- Small tab that holds the lower edge of a clear guard pane under a painted steel rim.
- Datum: the rim's underside, 2.5 mm mild steel. The part hangs square from it.
- The pane is 6 mm thick and lies flat against one face of the tab. It rises past the rim's edge, which is flush with that face. Its M5 screw sits 24 mm below the datum and reaches 5 mm past the pane.
- The pane's lower edge is 49.5 mm below the datum; the tab should stay hidden above it.
- Someone leaning on the pane can put 200 N on one tab, square to the pane.
- Wood dust; painted with the rim.
- 1400 a year.

The screw reaches 5 mm past the pane, so a 5 mm plate uses all of its thread and leaves no point sticking out. That plate can be tapped M5 directly and needs no nut behind it.

The tab is laser-cut S235, 50 wide and 40 high, with the thread drilled and tapped in a jig. It welds to the rim along its upper edge, of which the rounded corners leave 46 mm. The fillet goes on the face away from the pane, since a bead on the other would hold the pane off. At 40 mm it ends 9.5 mm above the pane's lower edge and stays out of sight, with 16 mm from the screw's centre to its lower edge.

The 200 N bends it at the weld: 200 x 24 / (46 x 5² / 6) = 25 MPa. The rim's thinner sheet takes the same moment there and is the weaker of the two: 200 x 24 / (46 x 2.5² / 6) = 100 MPa, under half of the 235 MPa at which mild steel yields. The fillet, on one face only, is weaker still when a push opens its root, so it runs the full 46 mm with 3 mm legs. Its throat is then 2.1 mm: 200 x 24 / (46 x 2.1² / 6) = 142 MPa, which also stays below yield. Corners of 2 mm radius take the paint better than sharp ones.

The part in FreeCAD (millimetres):

```python
"""Pane lug, drawn lying flat: the rim's underside is at y = 0, and the tab hangs toward -Y."""

import FreeCAD as App
import Part
from FreeCAD import Vector

LUG_L, LUG_H, LUG_T, LUG_HOLE = 50, 40, 5, 24

lug = Part.makeBox(LUG_L, LUG_H, LUG_T, Vector(-LUG_L / 2, -LUG_H, 0))
corners = [e for e in lug.Edges if abs(e.CenterOfMass.z - LUG_T / 2) < 1e-6]
lug = lug.makeFillet(2, corners)

hole = Part.makeCylinder(5 / 2, LUG_T + 2, Vector(0, -LUG_HOLE, -1))

result = lug.cut(hole)
Part.show(result)
```
